- Fills the gap under a 5 kg battery cell block, so that the insulating sheet on its underside stays pressed against it and doesn't buzz.
- The block itself is screwed down on rails; this part doesn't carry its weight.
- Gap: 2.5 mm, from the insulating sheet above to a grid of narrow ribs below.
- Room, measured from the corner between the nearest pegs and stop ribs of the case: 236 mm long, 161 mm wide.
- Fitted to the block before it is lowered in from above.
- Dry, inside a closed case, warmed by the cells.
- Volume: 30,000 a year.

The part only has to push gently over a wide area, so it is a plain sheet of foam cut with a steel-rule die.

Free, it is 4 mm thick. In the 2.5 mm gap the ribs squeeze it by 1.5 mm, or 38 %. That keeps it pressing when the gap varies by a few tenths, and still lets the block's screws pull it down onto the rails.

The outline is 230 × 158 mm. This covers most of the underside and leaves about 1.5 mm on each long side and 3 mm at each end, so the foam can't be caught between a rail and the block, which would hold the block up. Corners have a 3 mm radius. It is stuck to the insulating sheet, so it goes in with the block and can't slip.

The part in build123d (millimetres):

```python
"""Pad, centred on the origin, with its underside at z = 0."""

from build123d import *

PAD = (230, 158)
PAD_T = 4
size = PAD
thickness = PAD_T

with BuildPart() as cut:
    with BuildSketch():
        RectangleRounded(*size, 3)
    extrude(amount=thickness)

result = cut.part
```
